- What it does: closes the rear of a rolling under-bed and holds up one end of its slats.
- Datum: lower edge and mid-length, on the inner face.
- Sides butt on the inner face, outer faces 1,947 mm apart, 122 mm high. Casters sit under the sides, so nothing supports this wall between them; the clear span is 1,917 mm.
- Corner blocks at ±949.5 mm have screws at 16 and 106 mm up. A slat cleat has six screws, 340 mm apart, 12 mm up. All go 15 mm into the wall.
- When stored, the wall stands between posts 1,973 mm apart, with 23.5 mm from its inner face to the room's wall.
- Walnut strip, 2 mm thick, covers top and ends.
- Load: an adult, 1,250 N, sitting halfway along the top edge.
- Indoors; 2,000 a year.

This wall is a beam first and a cover second. In veneered plywood, 18 mm thick and 120 high, the sitter gives 1,250 x 1,917 / 4 / (18 x 120² / 6) = 14 MPa and about 9 mm of sag, even if the cleat helps with nothing.

Eighteen is also the thickness that suits both faces: the screws go in 15 mm and leave 3 mm of wood outside them, and 5.5 mm stays free to the room's wall.

The board is sawn to 1,943 x 120 mm and the strips bring it to 1,947 x 122, flush with the sides' outer faces and tops. That leaves 13 mm to each post. Ten pilot holes are drilled from the inner face only, then the edges are banded.

CAD program (CadQuery, mm):

```python
"""Trundle back. The origin is at mid-length and mid-thickness, 61 mm above the lower edge; the inner face looks along +Y."""

import cadquery as cq

MATTRESS_L = 1905
EDGING = 2  # walnut edging closes the plywood's show edges, thickness
CLEAT_W = 45
CLEAT_H = 24
CLEAT_SCREWS = 6
CLEAT_SCREW_PITCH = 340
WELL_L = MATTRESS_L + 12
WALL_T = 18
SIDE_T = 15
WALL_H = 122
WALL_L = WELL_L + 2 * SIDE_T
BLOCK_T = 18
BLOCK_X = (WELL_L - BLOCK_T) / 2
BLOCK_SCREW_PITCH = 90
PILOT = 2.8
CLEAT_SCREW_L = 60
WALL_PILOT_DEPTH = CLEAT_SCREW_L - CLEAT_W
BOTH = (-1, 1)


def row(count, pitch, middle=0):
    return [middle + (i - (count - 1) / 2) * pitch for i in range(count)]


CLEAT_SCREW_X = row(CLEAT_SCREWS, CLEAT_SCREW_PITCH)
LOWER_CLEAT_Z = (CLEAT_H - WALL_H) / 2
BLOCK_SCREW_Z = row(2, BLOCK_SCREW_PITCH)


def wall_pilots(block_z):
    """(x, z) of the screws of the wall's cleat and its two corner blocks."""
    return [(x, LOWER_CLEAT_Z) for x in CLEAT_SCREW_X] + [(s * BLOCK_X, z) for s in BOTH for z in block_z]


length = WALL_L
thickness = WALL_T
height = WALL_H
block_z = BLOCK_SCREW_Z

result = (
    cq.Workplane("XY", origin=(0, 0, -WALL_H / 2))
    .box(length - 2 * EDGING, thickness, height - EDGING, centered=(True, True, False))
    .copyWorkplane(cq.Workplane("XZ", origin=(0, thickness / 2, 0)))
    .pushPoints(wall_pilots(block_z))
    .circle(PILOT / 2)
    .cutBlind(WALL_PILOT_DEPTH)
)
```
